Design the upright that holds the shoulder servo of a small classroom robot arm. It stands between a floor and a roof 16 mm apart, each 3 mm thick, with slots of 3.2 x 4.2 mm at 13.5 mm either side of the part's middle; floor and roof are 35 mm long at their sides. The servo lies flat at half height, its case centred on the same middle: 23 x 12 mm, with M2 ear holes 28 mm apart. It goes in bottom first, and its flat lead, about 4 x 1.2 mm, leaves the end of the case below the ears. Stall torque is 0.18 N m. Pupils assemble it by hand, and 1,000 are needed a year.

The slots call for a 3 mm plate, and laser-cut acrylic gives plate, tabs and window in one cut. The body is 35 x 16 mm. Two tabs, 4 mm wide and 3 mm long, reach into each of floor and roof, with 0.8 mm chamfers so that a pupil can find the slots.

A 23.3 x 12.3 mm window passes the case. It leaves strips of only 1.85 mm above and below, but the servo's ears bridge the window once they are screwed down. At stall each ear screw takes 0.18 / 0.028 = 6.4 N, in the plane of the plate.

Because the case enters bottom first, the lead has to come through too. A notch 1.6 mm deep and 4.6 mm wide at one end of the window lets it pass. The notch opens into that end's 2.2 mm ear hole.

The part in CadQuery (millimetres):

```python
"""Shoulder servo plate."""

import cadquery as cq

T = 3  # clear acrylic
TAB = 4
TAB_LEAD_IN = 0.8
M2_HOLE = 2.2
BOX_POST = 16
SERVO_L = 23
SERVO_W = 12
EAR_PITCH = 28
WINDOW = (SERVO_L + 0.3, SERVO_W + 0.3)
LEAD_NOTCH = (1.6, 4.6)  # deep, wide: passes the flat lead where a servo goes in bottom first
TURRET_L = 35
TURRET_TAB_Y = 13.5


def servo_cutout():
    """Window and ear holes of an SG90, about the middle of its case. The notch for the lead is at +X, and opens into that ear's hole."""
    window = cq.Workplane("XY").rect(*WINDOW).extrude(T)
    ear_hole = cq.Workplane("XY").center(-EAR_PITCH / 2, 0).circle(M2_HOLE / 2).extrude(T)
    notch = (
        cq.Workplane("XY")
        .center(WINDOW[0] / 2, 0)
        .rect(2 * LEAD_NOTCH[0], LEAD_NOTCH[1])
        .extrude(T)
        .edges("|Z")
        .fillet(0.6)
    )
    ear_slot = (
        cq.Workplane("XY")
        .center(EAR_PITCH / 4, 0)
        .slot2D(EAR_PITCH / 2 + M2_HOLE, M2_HOLE)
        .extrude(T)
    )
    return window.union(notch).union(ear_slot).union(ear_hole)


def tabbed_plate(width, height, tabs_at):
    """A plate that stands between two others, with two chamfered tabs toward each; the lid comes from +Y."""
    tabs = (
        cq.Workplane("XY")
        .rarray(2 * tabs_at, 1, 2, 1)
        .rect(TAB, height + 2 * T)
        .extrude(T)
        .edges("|Z")
        .chamfer(TAB_LEAD_IN)
    )
    return cq.Workplane("XY").rect(width, height).extrude(T).union(tabs)


result = tabbed_plate(TURRET_L, BOX_POST, TURRET_TAB_Y).cut(servo_cutout())
```
